This is the fixed magnet body of a spring-applied holding brake. When its coil is on, it must pull the armature off the friction disc.

Datum: the mounting face is z = 0; angles run about the shaft's axis.
- It locates in a 64 mm bore, 4.2 mm deep, and is held by three M4 screws on a 55 mm circle at 30, 150 and 270 degrees, put in from the armature's side.
- Shaft: 14 mm across.
- Wound coil: 31.2 mm inside, 46.4 mm outside, 21 mm long; 24 V, 7.7 W. A connector 4.5 mm wide stands out from it at 76 degrees, with wires coming from the mounting side.
- Armature: 66 mm across, 0.15 mm from the poles at z = 27. Three notches in its rim, 8.4 mm wide, clear the M4 screws' button heads, which are 7.6 mm across and stand 2.2 mm above the poles.
- Six springs, 5.6 mm across, on a 55.5 mm circle from 0 degrees; each gives 40 N at 19.15 mm long.
- Three M3 screws on a 57 mm circle at 90, 210 and 330 degrees hold the armature's guides.
- 20,000 a year.

The body must conduct flux and has a deep ring-shaped groove. Pressed soft-magnetic iron powder gives the groove and the wire slot without turning. Holes are drilled afterwards, and both poles are ground in one plane, because the gap is only 0.15 mm.

The coil's groove runs from 31 to 47 mm and leaves a 5 mm floor. The inner pole has 554 mm² and the outer about 1180 mm². To balance 240 N of springs, the inner pole needs 0.86 T and the floor about 1 T, which iron powder carries.

The spring pockets are 5.9 mm wide and 19 mm deep: with the gap, exactly the springs' working length. They sit in the outer pole with 1.2 mm of iron outside and 1.3 mm inside.

A slot 5.4 mm wide at 76 degrees runs the whole length, so the connector lies within the outline and its wires can come along the slot from the mounting side. The outside is 63.75 mm, a loose fit in the 64 mm bore.

CAD program (FreeCAD, mm):

```python
"""Brake yoke."""

import math
import FreeCAD as App
import Part
from FreeCAD import Vector

M4_CLEAR = 4.5
YOKE_D, YOKE_BORE, YOKE_L, YOKE_PLAY = 64, 16, 27, 0.25
COIL_ROOM_ID, COIL_ROOM_OD, YOKE_FLOOR = 31, 47, 5
BRAKE_PCD, SPRING_PCD, SPACER_PCD = 55, 55.5, 57
SPACER_ANGLES, BRAKE_SCREW_ANGLES = (90, 210, 330), (30, 150, 270)
BRAKE_WIRE_ANGLE = 76
WIRE_SLOT_W = 5.4
WIRE_SLOT_FROM = 23
SPRINGS = 6
SPRING_POCKET_D = 5.9
SPRING_POCKET = 19
SPRING_ANGLES = range(0, 360, 360 // SPRINGS)
SPACER_THREAD = 9.5


def polar(r, degrees):
    return r * math.cos(math.radians(degrees)), r * math.sin(math.radians(degrees))


def on_circle(r, angles):
    return [polar(r, a) for a in angles]


def ring(bore, outside, length, z=0):
    """A ring that stands on height z."""
    base = Vector(0, 0, z)
    return Part.makeCylinder(outside / 2, length, base).cut(Part.makeCylinder(bore / 2, length, base))


def wire_slot():
    """The slot along the yoke's outside, in which the coil's socket and its wires lie."""
    slot = Part.makeBox(YOKE_D / 4, WIRE_SLOT_W, YOKE_L, Vector(WIRE_SLOT_FROM, -WIRE_SLOT_W / 2, 0))
    return slot.rotated(Vector(0, 0, 0), Vector(0, 0, 1), BRAKE_WIRE_ANGLE)


def holes(radius, depth, points):
    """Holes from the yoke's top down."""
    return [Part.makeCylinder(radius, depth, Vector(x, y, YOKE_L - depth)) for x, y in points]


yoke = ring(YOKE_BORE, YOKE_D - YOKE_PLAY, YOKE_L)
yoke = yoke.cut(ring(COIL_ROOM_ID, COIL_ROOM_OD, YOKE_L, z=YOKE_FLOOR))
yoke = yoke.cut(wire_slot())
yoke = yoke.cut(
    holes(SPRING_POCKET_D / 2, SPRING_POCKET, on_circle(SPRING_PCD / 2, SPRING_ANGLES))
    + holes(3 / 2, SPACER_THREAD, on_circle(SPACER_PCD / 2, SPACER_ANGLES))  # M3
    + holes(M4_CLEAR / 2, YOKE_L, on_circle(BRAKE_PCD / 2, BRAKE_SCREW_ANGLES))
)

result = yoke.removeSplitter()
Part.show(result)
```
